- Sits inside a dial gauge's case and presses the window's O-ring into place from behind. The O-ring must seal the glass to the case bore and hold the glass forward.
- Datum: the front face of the gauge's rear wall, on which the part stands. This face is flat out to Ø24.56, with a vent hole reaching out to Ø22.6.
- Case: bore 25; its front opening is Ø21.6.
- Glass: rear face at 16.7 mm.
- O-ring: FKM, 22.5 bore x 1.5 cord, to be squeezed about 20%.
- Inside: movement plates Ø22, and a dial Ø22.4 with its front face at 14.78 mm. The part passes over them from the front. The dial's edge should not show.
- It can be seen at a slant through the window and should not glare.
- The whole gauge must stay below 100 g.
- Fronts are wiped with damp cloths, -5 to 40 °C. 3,000 a year.

The O-ring has to press on two faces at once, the glass and the case bore. A flat spacer would push it only at the glass. This one ends in a cone, sloped 30° from flat, that drives the ring forward and outward together, with the cord squeezed from 1.5 to 1.2 mm, or 20%. Tolerances widen that, so sealing is to be tested.

The ring is 15.8 mm long and 24.9 mm across, a loose fit in the case. Its 23 mm bore clears the dial by 0.3 mm all round, leaves a 0.95 mm wall and keeps the vent open. At the front, 0.3 mm ahead of the dial, the bore narrows to 22 mm. That lip overlaps the dial's edge by 0.2 mm, which covers it up to a slant of about 34° from straight ahead; at a steeper slant the edge shows on the far side. Narrowing the lip's bore to 21.6 mm would cover it up to about 53°. From straight ahead the 21.6 mm opening hides both.

It is turned from 6061 aluminium. The volume is about 1.12 cm³, so it weighs 3 g; steel would weigh 9 g. Black anodising, 10 µm thick, stops glare round the dial.

The part in FreeCAD (millimetres):

```python
"""Spacer."""

import FreeCAD as App
import Part
from FreeCAD import Vector
from math import cos, radians, tan

EDGE = 0.2
DEPTH = 20.5
LIP_T = 0.5
CASE_BORE = 25
WINDOW_T = 1.5
CORD_D = 1.5
RING_SQUEEZE = 0.3
SPACER_D, SPACER_BORE, SEAT_BORE, SEAT_ANGLE, DIAL_ROOM = 24.9, 23, 22, radians(30), 0.3
BODY_T = 2.8
SPIGOT_END = 1.8
FOIL_T = 0.08
BACKING_T = 5.1
PLATE_T = 1.5
PILLAR_L = 4.8
DIAL_T = 0.8
Z_FOIL = BODY_T + FOIL_T
Z_REAR = Z_FOIL + BACKING_T
Z_PILLAR = Z_REAR + PLATE_T
Z_FRONT = Z_PILLAR + PILLAR_L
Z_DIAL = Z_FRONT + PLATE_T
Z_WINDOW = DEPTH - LIP_T - WINDOW_T


def barrel(d, z0, z1):
    """A cylinder on the axis of the piece being built."""
    return Part.makeCylinder(d / 2, z1 - z0, Vector(0, 0, z0))


def taper(d0, d1, z0, z1):
    """A cone on that axis."""
    return Part.makeCone(d0 / 2, d1 / 2, z1 - z0, Vector(0, 0, z0))


def seat_z(d):
    """Height of the spacer's cone at diameter d: it wedges the window ring against the glass and the case's bore."""
    squeezed = (CORD_D - RING_SQUEEZE) / 2
    return Z_WINDOW - SPIGOT_END - squeezed - squeezed / cos(SEAT_ANGLE) + ((CASE_BORE - d) / 2 - squeezed) * tan(SEAT_ANGLE)


SEAT_D = SEAT_BORE + 2 * EDGE
SPACER_L, SPACER_BORE_L = seat_z(SEAT_D), Z_DIAL + DIAL_T + DIAL_ROOM - SPIGOT_END

spacer = barrel(SPACER_D, 0, seat_z(SPACER_D))  # reaches back to the body
spacer = spacer.fuse(taper(SPACER_D, SEAT_D, seat_z(SPACER_D), SPACER_L)).removeSplitter()
spacer = spacer.cut(barrel(SEAT_BORE, 0, SPACER_L))
spacer = spacer.cut(barrel(SPACER_BORE, 0, SPACER_BORE_L))

result = spacer.removeSplitter()
Part.show(result)
```
